Sixteen magnets are glued to a servo motor's rotor core in two rows of eight. This part places them while the glue sets, and stays in the rotor.
- Core: 36 mm diameter, 60 mm long.
- Magnets: 29.5 mm long and 12.6 mm wide, with parallel sides that are 1.2 mm high at the edge; their crowns reach 42 mm diameter.
- Pitch within a row: 45°. The second row is turned 7.5° from the first, which cancels the main cogging.
- The rows fill the core's length except for 1 mm between them.
- A band of 42 mm bore is wound over the magnets and must rest on them alone.
- The rotor reaches about 95 °C and 6,000 rpm.
- Yearly need: 5,000.

One moulding can hold both the pitch and the 7.5° step, so neither depends on a jig. It is a 1 mm ring, which fills the space between the rows, with eight fingers on each face. The second set is turned by 7.5°.

Each finger reaches 10 mm between two magnets, a third of their length, and leaves the rest of the gap to resin. At its foot it is 1.28 mm wide, with 0.04 mm of play to each magnet. It widens outward a little less than the gap does, so the magnets are located at the foot.

The ring's outside is 39.6 mm, well under the magnets' crowns, because the band's tape is wound taut and runs straight from crown to crown. Each crown has a radius of 8.22 mm about a line 12.78 mm from the axis, so midway between two magnets the tape passes 12.78 x cos 22.5° + 8.22 = 20.03 mm from the axis. A ring of 41.6 mm, only 0.2 mm under the crowns, would reach 20.8 mm, up to 0.8 mm too far, and the band would rest on it. At 39.6 mm the ring clears the tape by 0.2 mm and still backs the whole of each finger.

The ring's bore clears the core by 0.04 mm.

PPS with 40 % glass keeps its size at 95 °C and fills thin fingers. The mould parts at one face of the ring, and the fingers have 0.6° of draft.

CAD program (CadQuery, mm):

```python
"""Magnet spacer."""

from math import cos, radians, sin, tan
import cadquery as cq

POLES, SKEW = 8, 7.5
CORE_D = 36
MAGNET_W = 12.6
SPACER_D, SPACER_T, SPACER_PLAY, FINGER_L, FINGER_H = 39.6, 1, 0.04, 10, 1.6  # the ring stays under the band's tape, which runs straight from crown to crown


def make_magnet_spacer():
    """A ring between the two rows; its fingers set the magnets' pitch, and the step from one row to the other."""
    between, foot = 180 / POLES, CORE_D / 2 + 0.1
    half = (foot * sin(radians(between)) - MAGNET_W / 2) / cos(radians(between)) - SPACER_PLAY
    flare = FINGER_H * tan(radians(between - 3))
    finger = (
        cq.Workplane("XY")
        .polyline([(foot, -half), (foot + FINGER_H, -half - flare), (foot + FINGER_H, half + flare), (foot, half)])
        .close()
        .extrude(FINGER_L, taper=0.6)
        .val()
    )
    spacer = cq.Workplane("XY").circle(SPACER_D / 2).circle(CORE_D / 2 + SPACER_PLAY).extrude(SPACER_T)
    for face, turn in (
        (cq.Plane((0, 0, 0), (1, 0, 0), (0, 0, -1)), 0),
        (cq.Plane((0, 0, SPACER_T), (1, 0, 0), (0, 0, 1)), SKEW),
    ):
        fingers = (
            cq.Workplane(face)
            .polarArray(0, between + turn, 360, POLES)
            .eachpoint(lambda loc: finger.moved(loc), useLocalCoordinates=True)
        )
        spacer = spacer.union(fingers)
    return spacer


result = make_magnet_spacer()
```
